The worm turns the robot's camera head and must hold it still with the power off, since there is no brake.

It drives a right-hand bronze wheel of 48 teeth, module 1.25, pressure angle 20°, 63.5 mm across, at a centre distance of 37 mm. One turn of the worm moves the wheel by one tooth. Datum: the wheel's axis, x along the worm toward the motor.

Two 608 bearings (bore 8, width 7) hold the worm. Their inner faces are at x −24 and 22, and their inner rings are 12.1 mm outside. The worm goes in endways through the 22 mm bearing bore. Beyond the near bearing, a coupling with a 5 mm bore grips the shaft from x 30.5 to 37 with a set screw. The wheel's rated torque is 5 N m, and the motor can give 0.59. Play at the teeth: 0.05 mm. Lubricated with grease. 120 a year, two in each head.

The wheel's pitch radius is 30 mm, so the worm's is 7. With a single start the lead is π × 1.25 = 3.93 mm, and the lead angle 5°. Friction above about 0.085 then locks it, and greased steel on bronze at rest normally gives more.

The thread is 22 mm long. The wheel's outside cuts the worm's pitch line over 21 mm, so no tooth runs off the end. The tip is 16.5 mm across and passes the 22 mm bore.

The necks beside the thread are 10.8 mm, just under the root, so the tool runs out freely. Their ends are the shoulders for the bearings' inner rings. The end for the coupling is 5 mm. If it is round, the set screw can't bite into it once it is case-hardened: only friction holds, and the coupling can slip. So it has a flat 0.5 mm deep from x 31 to 37 for the screw to stand on. At 0.59 N m the flat raises the stress there from 24 MPa to about 33 MPa, which is still low.

Steel slides on bronze here all day, so the thread must be hard and smooth. I turn it from 16MnCr5, mill the flat, case-harden it, and grind thread and seats.

The part in CadQuery (millimetres):

```python
"""Worm, drawn along z: z here is the brief's x, from the same datum."""

import math
import cadquery as cq

WORM_BEARING = (8, 22, 7, 12.1)
WORM_MODULE = 1.25
WORM_D = 14
WORM_L = 22
WORM_BACKLASH = 0.05
WORM_SEATS = (-24, 22)
WORM_STUB = 8
MOTOR_SHAFT = 5
WORM_FLAT = (31, 0.5)  # for the coupling's set screw: where it starts, and its depth

WORM_LEAD = math.pi * WORM_MODULE  # a lead angle of 5 degrees: at rest it locks itself
WORM_ENDS = (WORM_SEATS[0] - WORM_BEARING[2], WORM_SEATS[1] + WORM_BEARING[2])
WORM_TIP_R, WORM_ROOT_R, WORM_NECK_R, WORM_TIP = WORM_D / 2 + WORM_MODULE, WORM_D / 2 - 1.25 * WORM_MODULE, 5.4, WORM_ENDS[1] + WORM_STUB
WORM_START = -120  # where the groove crosses z = 0
WORM_PROFILE = [
    (0, WORM_ENDS[0]), (3.5, WORM_ENDS[0]), (4, WORM_ENDS[0] + 0.5), (4, WORM_SEATS[0]), (WORM_NECK_R, WORM_SEATS[0]), (WORM_NECK_R, -WORM_L / 2), (WORM_TIP_R, -WORM_L / 2), (WORM_TIP_R, WORM_L / 2),
    (WORM_NECK_R, WORM_L / 2), (WORM_NECK_R, WORM_SEATS[1]), (4, WORM_SEATS[1]), (4, WORM_ENDS[1] - 0.5), (3.5, WORM_ENDS[1]),
    (MOTOR_SHAFT / 2 - 0.01, WORM_ENDS[1]), (MOTOR_SHAFT / 2 - 0.01, WORM_TIP - 0.5), (MOTOR_SHAFT / 2 - 0.5, WORM_TIP), (0, WORM_TIP),
]


def worm_gap(r):
    return WORM_LEAD / 2 + WORM_BACKLASH + 2 * (r - WORM_D / 2) * math.tan(math.radians(20))


groove = [(r, s * worm_gap(r) / 2) for r, s in ((WORM_ROOT_R, -1), (WORM_TIP_R + 0.2, -1), (WORM_TIP_R + 0.2, 1), (WORM_ROOT_R, 1))]
turn = (
    cq.Workplane("XZ")
    .polyline(groove)
    .close()
    .sweep(cq.Wire.makeHelix(WORM_LEAD, WORM_LEAD, WORM_D / 2), isFrenet=True, transition="transformed")
    .rotate((0, 0, 0), (0, 0, 1), WORM_START)
)

# the flat, open to the shaft's end
flat = cq.Workplane("XY", origin=(MOTOR_SHAFT / 2 - 0.01 - WORM_FLAT[1], 0, WORM_FLAT[0])).box(5, 10, 10, centered=(False, True, False))

worm = cq.Workplane("XZ").polyline(WORM_PROFILE).close().revolve(360, (0, 0, 0), (0, 1, 0)).cut(flat)
for k in range(-4, 4):
    worm = worm.cut(turn.translate((0, 0, k * WORM_LEAD)))

result = worm
```
